- Marks the zero position of a robot's waist: a 6 mm gauge pin drops through the turning disc above and must enter this part.
- Datum: the axis of that pin, on the base's flat seat. A 6 mm dowel stands 5 mm out of the seat on the same axis.
- Two M6 tapped holes in the seat, at x 6, y ±16.
- The seat is left as cast, not milled.
- The flat runs from x −8 to x 20, and the disc passes 76 mm above it.
- No load but the pin's touch. It may be knocked by tools, and gets coolant.
- The pin needs at least 12 mm of guidance.
- One per robot, 400 a year.

Dowel and gauge pin share an axis, so a single 6 mm reamed hole right through serves both. No error can build up between two holes. At 20 mm thick, the block gives 5 mm to the dowel and leaves 15 mm to guide the pin.

It is milled from flat mild steel bar, 25 × 60 mm. The hole lies 6 mm off the middle, which keeps the block between x −6.5 and 18.5, inside the flat on both sides.

Two M6 cap screws, 32 mm apart, hold it down. Their heads sink into 6 mm counterbores, so nothing stands up beside the pin, and 14 mm of steel remains under them.

The seat as cast is not good enough. A slope of only 0.2 mm across the block's 25 mm leans the hole by 0.12 mm over the pin's 15 mm, and a 6 H7 hole gives an h6 pin at most 0.02 mm of play, so the pin would jam. So before any are made, the base's casting must get 2.5 mm of stock on the seat, milled off down to the present level in one set-up with the dowel hole, and square to that hole within 0.01 mm across the block's 25 mm. The seat then leans the block's hole by at most 0.006 mm over the pin's 15 mm. As the level stays, the block, its dowel and its screws keep their sizes. The model below shows only the block; the base still lacks this change, and until it is made the pin can jam.

The model, in CadQuery:

```python
"""Zero block. The origin is the middle of its underside, so the pin's axis lies at x -6."""

import cadquery as cq

CLEARANCE = {3: 3.4, 4: 4.5, 5: 5.5, 6: 6.6, 8: 9, 10: 11, 12: 13.5, 16: 22}
COUNTERBORE = {3: 6.5, 4: 8, 5: 10, 6: 11, 8: 15, 10: 18, 12: 26}
MARK_BLOCK = (25, 60)
MARK_H = 20
MARK_AT = (164, 46)
MARK_SCREWS = [(0, -16), (0, 16)]
ZERO_PIN = (158, MARK_AT[1])  # a gauge pin of 6 drops through the turret's disc into the zero block when the waist stands at zero

blank = cq.Workplane("XY").box(*MARK_BLOCK, MARK_H, centered=(True, True, False))

result = (
    blank
    # counterbores and screw holes
    .faces(">Z").workplane()
    .pushPoints(MARK_SCREWS)
    .cboreHole(CLEARANCE[6], COUNTERBORE[6], 6)
    # dowel and gauge pin
    .faces(">Z").workplane()
    .pushPoints([(ZERO_PIN[0] - MARK_AT[0], 0)])
    .hole(6)
)
```
